A quadcopter's body is closed on top by this plate, which ties together eight M3 posts at x = -93, -47, 47 and 107, y = ±13 mm, measured from the aircraft's centre with x toward the tail. A 3 mm battery plate lies on it between the posts at x = ±47 and presses down with up to 84 N in a hard climb; the pack's 20 mm webbing straps must pass down through both, and two 4.4 mm battery leads run along the underside to the tail and need tying down there. It works outdoors in dust and vibration, and 20,000 are wanted yearly.

Straps and load meet in the middle of this plate, so the slots there decide its strength. I rout it from 3 mm carbon-fibre epoxy sheet, 210 x 35 mm.

On each side of the centre are three slots of 23 x 5.5 mm, and between them two of 33 x 4.5 mm. All take 20 mm webbing, its width lying along the slot. The weakest section crosses three slots at x = 19, where 18.5 mm of width is left, less the chamfers. If the deck carried the 84 N alone, spread over the 94 mm between posts, it would see 826 N mm / 25.4 mm³ = 33 MPa, which is little for this laminate.

Toward the tail, three long slots 3.4 mm wide leave ribs of 6.1 mm, and a cable tie round one rib holds the battery leads. The front bay has the same three rows. Slot corners of 1.3 mm suit a 2.4 mm cutter.

Routed carbon fibre is sharp: with square edges, the slots and the tail end would saw in vibration at the straps, the cable tie and the insulation of the battery leads, which rise past the tail end to their plug. So all edges but those of the screw holes have a 0.5 mm chamfer on both faces; it raises the stress from 30 MPa to the 33 MPa above. The straps bend over the battery plate's slots too, and I ask its designer for the same chamfer on their upper edges.

The model, in CadQuery:

```python
"""Deck."""

import cadquery as cq

PLATE_T = 3
FRONT_X, MID_X, REAR_X, POST_Y = -93, 47, 107, 13
M3_HOLE = 3.2
BODY_HALF = 17.5
DECK_NOSE_X = -98
TAIL_X = 112
SLOT_W, SLOT_Y = 3.4, 9.5
FRONT_SLOTS, REAR_SLOTS = (-83, -56), (57, 99)
STRAP_SLOT_W, STRAP_SLOT_Y, STRAP_SLOT_X = 5.5, 11.5, (19, 42)
LONG_SLOT_W, LONG_SLOT_Y, LONG_SLOT_L = 4.5, 9.5, 33
TIE_HOLE_X, TIE_HOLE_Y = 104, 5.5
EDGE_CHAMFER = 0.5                  # keeps the laminate from sawing at straps, ties and leads
POSTS = [(x, s * POST_Y) for x in (FRONT_X, REAR_X, -MID_X, MID_X) for s in (-1, 1)]


def both_sides(half):
    """Corners on the +y side, followed by their mirror images."""
    return half + [(x, -y) for x, y in reversed(half)]


def strap_slots():
    """The slots that deck and battery plate share, for 20 mm straps."""
    inner, outer = STRAP_SLOT_X
    return (
        cq.Sketch()
        .rarray(inner + outer, STRAP_SLOT_Y, 2, 3)
        .rect(outer - inner, STRAP_SLOT_W)
        .reset()
        .push([(0, -LONG_SLOT_Y), (0, LONG_SLOT_Y)])
        .rect(LONG_SLOT_L, LONG_SLOT_W)
        .reset()
        .vertices()
        .fillet(1.3)
        .reset()
    )


half = [(DECK_NOSE_X + 5, 5.5), (DECK_NOSE_X, 9), (DECK_NOSE_X, BODY_HALF), (TAIL_X, BODY_HALF), (TAIL_X, 9), (TAIL_X - 3, 6)]
deck = (
    cq.Workplane("XY")
    .polyline(both_sides(half))
    .close()
    .extrude(PLATE_T)
    .edges("|Z exc (<Y or >Y)")
    .fillet(2)
    .edges("|Z and (<Y or >Y)")
    .fillet(4)
)

deck = deck.pushPoints([(TIE_HOLE_X, TIE_HOLE_Y), (TIE_HOLE_X, -TIE_HOLE_Y)]).circle(M3_HOLE / 2).cutBlind(PLATE_T)
for start, end in (FRONT_SLOTS, REAR_SLOTS):
    deck = (
        deck.pushPoints([((start + end) / 2, y) for y in (-SLOT_Y, 0, SLOT_Y)])
        .slot2D(end - start, SLOT_W)
        .cutBlind(PLATE_T)
    )
deck = deck.cut(cq.Workplane("XY").placeSketch(strap_slots()).extrude(PLATE_T))
deck = deck.faces("<Z or >Z").edges().chamfer(EDGE_CHAMFER)

# the screw holes come last and stay square, so that the heads bear fully
deck = deck.cut(cq.Workplane("XY").pushPoints(POSTS).circle(M3_HOLE / 2).extrude(PLATE_T))

result = deck
```
